A gear case holds soft grease under a flat sheet cover, and the joint between them must keep grease in and dust out. Positions are in mm from the wheel's axis, x and y in the plane of the joint.

- Case outline: a circle of radius 35.5, joined to a box from x = -23.5 to 23 that ends at y = 48, its corner at (23, 48) cut by 7.5 x 6. Three lugs 17 wide reach radius 41.5 at -35° and -145°, and 40.8 at 41°.
- The case's rim is 3.5 wide, but its corner at (-23.5, 48) is solid as far as x = -8.2 and y = 38.2, to carry a pin and a screw.
- Screw lands, 6 across and 0.78 high, at (-12.5, 42.5) and at radius 35.5 / 38°, 36 / -41°, 36 / -139°. The cover rests on them.
- Locating pins, 4 across, at (-19.9, 42.5) and 36.2 / -29°.
- No pressure; -20 to 50 °C; 50,000 a year.

The lands fix the gap at 0.78 mm, so the seal has to be a soft sheet that is thicker than that. Cork 1 mm thick is squeezed by 22% and doesn't bulge much sideways, which suits a grease joint without pressure. It is cut from sheet with a steel-rule die.

The outside follows the case. The inside edge lies 5.5 mm in, 2 mm past the rim, and passes the solid corner by the same 2 mm. At 3.5 mm, only 0.3 mm of cork would be left inside the screw land at radius 35.5; at 5.5 mm it is 2.3 mm. That keeps the strip from tearing there, but doesn't widen the seal: only 0.3 mm lies on the rim and is squeezed, and the other 2 mm hangs over the gear room. Grease that creeps past the 0.3 mm is stopped by the land, which the screw clamps to the cover, and by the cork outside it.

Holes of 6.4 mm clear the lands, so no cork is trapped under the cover there. Holes of 4.4 mm drop over the pins and hold the gasket in place until the cover is on. The narrowest web, 1.4 mm beside the pin at (-19.9, 42.5), needs care in handling.

CAD program (build123d, mm):

```python
"""Gasket, its underside at z = 0. The wheel's axis, from which the brief counts, stands at WHEEL and not at the origin."""

from functools import cache
from math import cos, radians, sin
from build123d import *

WHEEL = (33.5, -31)
CASE_R, CASE_LEFT, CASE_RIGHT, CASE_BACK, CASE_CUT = 35.5, 10, 56.5, 17, (7.5, 6)
LUGS, LUG_W, LUG_CORNER, BLEND = [(41.5, -35), (41.5, -145), (40.8, 41)], 17, 4, 1.5
GASKET_T = 1
GASKET_W = 5.5
LAND_D = 6
SCREW_HOLE = 4.4
PIN_HOLE = 4.4


def polar(r, angle, about=(0, 0)):
    return about[0] + r * cos(radians(angle)), about[1] + r * sin(radians(angle))


SCREWS = [(21, 11.5), polar(35.5, 38, WHEEL), polar(36, -41, WHEEL), polar(36, -139, WHEEL)]
PINS = [(13.6, 11.5), polar(36.2, -29, WHEEL)]


@cache
def case_outline(lugs=True):
    with BuildSketch() as s:
        Polygon((CASE_LEFT, -20), (CASE_RIGHT, -20), (CASE_RIGHT, CASE_BACK - CASE_CUT[1]), (CASE_RIGHT - CASE_CUT[0], CASE_BACK), (CASE_LEFT, CASE_BACK), align=None)
        fillet(s.vertices().group_by(Axis.Y)[1], BLEND)
        fillet(s.vertices().group_by(Axis.Y)[-1], LUG_CORNER)
        with Locations(WHEEL):
            Circle(CASE_R)
        for reach, angle in LUGS if lugs else []:
            with Locations(Pos(WHEEL) * Rot(0, 0, angle) * Pos(reach - LUG_W / 2, 0)):
                RectangleRounded(LUG_W, LUG_W, LUG_CORNER)
        offset(amount=BLEND)
        offset(amount=-BLEND)
    return s.face()


def room_outline(rim):
    """Inside a rim of that width, and clear of the corner that carries a pin and a screw."""
    left, right, back = CASE_LEFT + rim, CASE_RIGHT - rim, CASE_BACK - rim
    corner_x, corner_y = SCREWS[0][0] + rim + 0.8, SCREWS[0][1] - rim - 0.8
    with BuildSketch() as s:
        Polygon((left, -20), (right, -20), (right, back - CASE_CUT[1] + 1.5), (right - CASE_CUT[0] + 1.5, back),
                (corner_x, back), (corner_x, corner_y), (left, corner_y), align=None)
        with Locations(WHEEL):
            Circle(CASE_R - rim)
        fillet([v for v in s.vertices() if v.Y > -20], BLEND)
    return s.face()


def cover_face():
    with BuildSketch() as s:
        add(case_outline())
        with Locations(*SCREWS):
            Circle(SCREW_HOLE / 2, mode=Mode.SUBTRACT)
        with Locations(*PINS):
            Circle(PIN_HOLE / 2, mode=Mode.SUBTRACT)
    return s.face()


with BuildPart() as p:
    with BuildSketch():
        add(cover_face())
        add(room_outline(GASKET_W), mode=Mode.SUBTRACT)
        with Locations(*SCREWS):
            Circle(LAND_D / 2 + 0.2, mode=Mode.SUBTRACT)
    extrude(amount=GASKET_T)

result = p.part
```
